Level plate in a delivery robot's base; it ties the posts together and carries the upper body. Datum: lidar axis, y rearward, mm.
- Eight M6 posts below: (±186,−186), (±192,−128), (±194,122), (±104,228).
- Above: M6 posts at (±158,−165); hollow pillars at (±140,160), each with M6 screws 24 either side along a line 49° from x, and a 31 × 17 cable grommet between.
- Lidar, 80 across, rises through the middle; its carrier hangs by M4 at (±49,±20).
- Camera bracket below, M4 at (±18,−192); the camera looks up, ahead of y = −210.
- Top cover, M4 from above: (±95,−150), (±150,−45), (±180,65), (±45,205).
- Fascia, 3.5 screws from below: (±103,−196), (±207,−95).
- Side brackets, M4 from above: (±206,±22).
- A screwdriver passes at (±190,±95).
- Load 750 N; spills.
- Covers leave 458 × 534, corners 62 radius.
- 1,000 a year.

Everything here meets at one level, so a flat plate does the job: 4 mm S235, laser-cut, tapped and powder-coated against spills. Laser cutting needs no die, and the many holes cost little.

Four millimetres give an M4 thread 5.7 turns, so the cover, the lidar's carrier and the camera bracket screw straight into the plate without nuts. Screws that go on into posts, brackets or the fascia get clearance holes: 6.6 mm for M6 and 4.5 mm for the small ones.

The front posts stand only 35 mm from the nearest post below, which keeps the bending there small.

The outline follows the covers, 442 mm wide. Its front is cut straight at y = −208, so that nothing roofs the camera. The lidar gets an 82 mm hole, 1 mm clear all round, and the screwdriver four of 10 mm.

CAD program (CadQuery, mm):

```python
"""Upper plate."""

import cadquery as cq

SIDES = (-1, 1)
BASE_PLAN = (245, 283, 150, 186, 78)
UPPER_Z = 208
UPPER_T = 4
CLEAR = {3: 3.4, 4: 4.5, 5: 5.5, 6: 6.6}
both = lambda *spots: [(s * x, y) for x, y in spots for s in SIDES]
POSTS = both((186, -186), (192, -128), (194, 122), (104, 228))
FRONT_POSTS = both((158, -165))
PILLAR_AT = (140, 160)
PILLAR_PORT = 24
GROMMET = (31, 17)
PILLARS = [cq.Location((s * PILLAR_AT[0], PILLAR_AT[1], 0), (0, 0, s * 49)) for s in SIDES]
PILLAR_SCREWS = [(place * cq.Location((s * PILLAR_PORT, 0, 0))).toTuple()[0][:2] for place in PILLARS for s in SIDES]
TOP_SCREWS, FASCIA_SCREWS = both((95, -150), (150, -45), (180, 65), (45, 205)), both((103, -196), (207, -95))
RIM_SCREWS = both((190, -95), (190, 95))
DRIVER_HOLE = 10
SIDE_BRACKET_SCREWS = [(206, -22), (206, 22)]
LIDAR_D = 80
LIDAR_PLATE_SCREWS = both((49, -20), (49, 20))
MOUNT_SCREWS = both((18, 18))
BASE_CAMERA_MOUNT = (0, -210, UPPER_Z)


def bulge(half, sag):
    """How far a side's centre of curvature lies from the corner's."""
    return (half**2 + sag**2) / (2 * sag)


def centres(plan):
    """The centres of a plan's +x side and of its +y end."""
    w, l, cx, cy, r = plan
    return cq.Vector(w - r - bulge(cy, w - cx - r), 0), cq.Vector(0, l - r - bulge(cx, l - cy - r))


def outline(workplane, plan, inset=0):
    """A plan as a closed wire: four flat arcs and four corners, all tangent."""
    w, l, cx, cy, r = plan
    corner = cq.Vector(cx, cy)
    ways = [(corner - centre).normalized() for centre in centres(plan)]
    a, m, b = (corner + way.normalized() * (r - inset) for way in (ways[0], ways[0] + ways[1], ways[1]))
    at = lambda p, sx, sy: (p.x * sx, p.y * sy)
    return (
        workplane.moveTo(*at(a, 1, -1))
        .threePointArc((w - inset, 0), at(a, 1, 1))
        .threePointArc(at(m, 1, 1), at(b, 1, 1))
        .threePointArc((0, l - inset), at(b, -1, 1))
        .threePointArc(at(m, -1, 1), at(a, -1, 1))
        .threePointArc((inset - w, 0), at(a, -1, -1))
        .threePointArc(at(m, -1, -1), at(b, -1, -1))
        .threePointArc((0, inset - l), at(b, 1, -1))
        .threePointArc(at(m, 1, -1), at(a, 1, -1))
        .close()
    )


def placed(place, spots):
    return [(place[0] + x, place[1] + y) for x, y in spots]


def make_upper_plate():
    """Ties the posts together, and carries the lidar, the camera, the covers and the upper body's posts. Drawn in its place in the robot: z = 0 is the floor."""
    plate = (
        outline(cq.Workplane("XY", origin=(0, 0, UPPER_Z)), BASE_PLAN, 24)
        .pushPoints(PILLARS).slot2D(*GROMMET)
        .pushPoints([(0, 0)]).circle((LIDAR_D + 2) / 2)
        .pushPoints(RIM_SCREWS).circle(DRIVER_HOLE / 2)
        .pushPoints(POSTS + FRONT_POSTS + PILLAR_SCREWS).circle(CLEAR[6] / 2)
        .pushPoints(both(*SIDE_BRACKET_SCREWS) + FASCIA_SCREWS).circle(CLEAR[4] / 2)
        .pushPoints(TOP_SCREWS + LIDAR_PLATE_SCREWS + placed(BASE_CAMERA_MOUNT, MOUNT_SCREWS)).circle(4 / 2)
        .extrude(UPPER_T)
    )
    front = cq.Workplane("XY", origin=(0, BASE_CAMERA_MOUNT[1] + 2 - 100, UPPER_Z)).box(
        500, 100, UPPER_T, centered=(True, False, False)
    )
    return plate.cut(front)


result = make_upper_plate()
```
